- Job: the base plate of a small two-wheel classroom robot. Drives, caster and line sensor hang below it; circuit boards and the upper storey stand on it.
- Datum: centre line, 10 mm behind the axle; x left, y rearward, in mm.
- Wheels: 43 mm across, 19 wide, centred at (±48.5, -10). The axle is 5 below the plate.
- M3 pillars: (±43, -40.5), (±57.5, 18.5).
- M3 board posts: (±18, -54.7), (±18, -16.7), (20.3, 48), (19.1, -0.3), (-31.7, 42.9), (-31.7, 14.9).
- M3 posts below: line sensor (±21, -48.2), caster (±15.5, 51.5), skid (0, -40.5).
- M2 motor clamps: (±32.5, -19), (±32.5, -1).
- Motor and line leads rise at y = -7, between x = -12 and 12; largest plug 15 x 5.
- Load: up to 5 N upward at the caster.
- Room: within 75 of the datum.
- Indoors, dry. 4,000 a year.

The plate is flat, carries many holes and sits under live boards. I cut it by laser from 3 mm acrylic, which insulates and needs no mould.

A 130 mm circle takes in the rear pillars, which stand 60.4 mm from the centre, and leaves 3 mm of material outside their holes.

Each wheel gets a slot 49 mm long that begins at x = 37, so the tyre's inner face has 2 mm of room. The slot's outer corners are rounded to 4 mm, and at the rear pillars this edge runs nearly concentric with the hole, at least 2.4 mm from it.

A 28 x 11 mm window in the middle passes the plugs. It also makes the weakest section: 74 - 28 = 46 mm of width. The caster's 5 N acts 61.5 mm behind the axle, so the stress is at most 5 × 61.5 / (46 × 3²/6) = 4.5 MPa, which is low for acrylic.

M3 holes are 3.2 mm and M2 holes 2.2 mm, for clearance.

The part in FreeCAD (millimetres):

```python
"""Lower deck."""

import FreeCAD as App
import Part
from FreeCAD import Vector

SIDES = (1, -1)
M2_HOLE, M3_HOLE = 2.2, 3.2  # clearance holes
WHEEL_D = 43
AXLE_Y, AXLE_Z = -10, WHEEL_D / 2
MOTOR_H = 10
SADDLE_X, SADDLE_PITCH = 32.5, 18
DECK_D, DECK_T = 130, 3
POST_L = 8
LOW_UNDER = AXLE_Z + MOTOR_H / 2
LOW_TOP = LOW_UNDER + DECK_T
NOTCH_X, NOTCH_L, LOBE_R = 37, 49, 4
PILLARS = [(s * x, y) for x, y in ((43, -40.5), (57.5, 18.5)) for s in SIDES]
SADDLE_SCREWS = [(s * SADDLE_X, AXLE_Y + k * SADDLE_PITCH / 2) for s in SIDES for k in SIDES]
MOTOR_WINDOW = (0, -7.5, 28, 11)
CASTER_Y = 51.5
CASTER_PITCH = 31
CASTER_POSTS = [(s * CASTER_PITCH / 2, CASTER_Y) for s in SIDES]
SKID_AT = (0, -40.5)
BOARD_Z = LOW_TOP + POST_L
DRIVER_Y = -35.7
DRIVER_HOLES = [(s * 18, y) for y in (-19, 19) for s in SIDES]  # it is screwed to the front posts and lies on the rear ones
UNO_L = 68.6
UNO_Y = 50.5
UNO_HOLES = [(13.97, 2.54), (15.24, 50.8), (66.04, 7.62), (66.04, 35.56)]
LINE_L, LINE_W, LINE_R, LINE_Y = 48, 32, 3, -35.2
LINE_HOLES = [(s * (LINE_L / 2 - LINE_R), LINE_R - LINE_W / 2) for s in SIDES]
DRIVER = App.Placement(Vector(0, DRIVER_Y, BOARD_Z), App.Rotation())
UNO = App.Placement(Vector(UNO_L / 2, UNO_Y, BOARD_Z), App.Rotation(Vector(0, 0, 1), 180))
LINE = App.Placement(Vector(0, LINE_Y, LOW_UNDER - POST_L), App.Rotation(Vector(0, 1, 0), 180))


def spot(place, x=0, y=0, z=0):
    return place.multVec(Vector(x, y, z))


def plan(place, points):
    return [(spot(place, *p).x, spot(place, *p).y) for p in points]


STANDING_POSTS = plan(DRIVER, DRIVER_HOLES) + plan(UNO, UNO_HOLES)
HANGING_POSTS = plan(LINE, LINE_HOLES) + CASTER_POSTS


def upright_edges(shape):
    return [e for e in shape.Edges if e.BoundBox.ZLength > DECK_T / 2]


def window(x, y, length, width):
    box = Part.makeBox(length, width, DECK_T, Vector(x - length / 2, y - width / 2, 0))
    return box.makeFillet(1.5, upright_edges(box))


def hole(x, y, diameter):
    return Part.makeCylinder(diameter / 2, DECK_T, Vector(x, y, 0))


deck = Part.makeCylinder(DECK_D / 2, DECK_T)
for s in SIDES:
    deck = deck.cut(window(s * (NOTCH_X + DECK_D / 4), AXLE_Y, DECK_D / 2, NOTCH_L))
deck = deck.makeFillet(LOBE_R, [e for e in upright_edges(deck) if abs(e.CenterOfMass.x) > NOTCH_X + 5])
deck = deck.cut(window(*MOTOR_WINDOW))

holes = [hole(x, y, M3_HOLE) for x, y in PILLARS + STANDING_POSTS + HANGING_POSTS + [SKID_AT]]
holes += [hole(x, y, M2_HOLE) for x, y in SADDLE_SCREWS]
deck = deck.cut(holes)

result = deck
Part.show(result)
```
